Each pipe welder has a sheet-metal control box that needs two of these side walls, 40,000 a year. Measured from the wall's outer face, mid-height and the box's front plane, the box's 1.5 mm roof and floor have inner faces 69 mm apart, its back has its inner face 43.5 mm behind the front, all three stop 1.2 mm short of the wall's outer face, and front lips leave an opening 50 mm high. The wall must join all three sheets and take the front panel's M4 screws 6.2 mm inward at ±15.5 mm height; on one side it also carries a stand socket, 42 × 24.5 mm outside, through which a push on the tool twists it by up to 7.9 N·m.

Four flanges do the joining, so the wall is a shallow tray stamped from 1.5 mm DC01 in a progressive die. The same piece turned over serves the other side.

The upper, lower and rear flanges are 14 mm wide and lie inside roof, floor and back, where spot-welding electrodes reach them from both sides. The upper and lower ones are 38 mm long and stop short of the corners, so no two bends meet. They spread the socket's twist over three sheets.

The front tab is 12 mm wide and lies flush with the box's front. It is 48 mm high, which leaves 1 mm to each lip. Its two 4.5 mm holes are clear holes, with nuts welded behind for the panel's screws. The inside bend radius is 0.75 mm, half the thickness.

The part in CadQuery (millimetres):

```python
"""Box end. Three flanges are spot welded inside roof, back and floor; its front tab takes the cover's screws.

The origin lies on the wall's outer face, at mid-height and half the box's depth: the box's front plane is at y = -22.5.
"""

import cadquery as cq

T = 1.5
BEND = 0.5
BEND_OUT = (1 + BEND) * T
M4_CLEAR = 4.5
BOX_W, BOX_D, BOX_H = 102, 45, 72
END_H = BOX_H - 2 * T
TAB = 12
TAB_H = 48
LAP = 14
FLAP_W = 38
COVER_SCREWS = [(x, z) for x in (-44.8, 44.8) for z in (-15.5, 15.5)]


def folded(sheet, low, high, low_lap, high_lap, bend=BEND):
    """Section of sheet with two square bends; its web stands at x = 0 from low to high, its laps run to -x."""
    outside = [(-low_lap, low), (0, low), (0, high), (-high_lap, high)]
    inside = [
        (-low_lap, low + sheet),
        (-sheet, low + sheet),
        (-sheet, high - sheet),
        (-high_lap, high - sheet),
    ]
    return (
        cq.Sketch()
        .polygon([*outside, *inside[::-1], outside[0]])
        .vertices(">>X[-2]")
        .fillet(bend * sheet)
        .reset()
        .vertices(">X")
        .fillet((1 + bend) * sheet)
        .reset()
    )


d, h = BOX_D / 2, END_H / 2
wall = (
    cq.Workplane("XY")
    .placeSketch(folded(T, -d, d - T, TAB, LAP))
    .extrude(h - BEND_OUT, both=True)
)
corners = (
    cq.Workplane("XY")
    .pushPoints([(0, -d, h), (0, -d, -h)])
    .box(2 * TAB, 2 * BEND_OUT, END_H - TAB_H)
)
flaps = (
    cq.Workplane("XZ")
    .workplane(offset=d - BEND_OUT)
    .placeSketch(folded(T, -h, h, LAP, LAP))
    .extrude(-FLAP_W)
)
holes = (
    cq.Workplane("XZ", origin=(0, T - d, 0))
    .pushPoints([(x - BOX_W / 2, z) for x, z in COVER_SCREWS if x > 0])
    .circle(M4_CLEAR / 2)
    .extrude(T)
)

result = wall.cut(corners).union(flaps).cut(holes)
```
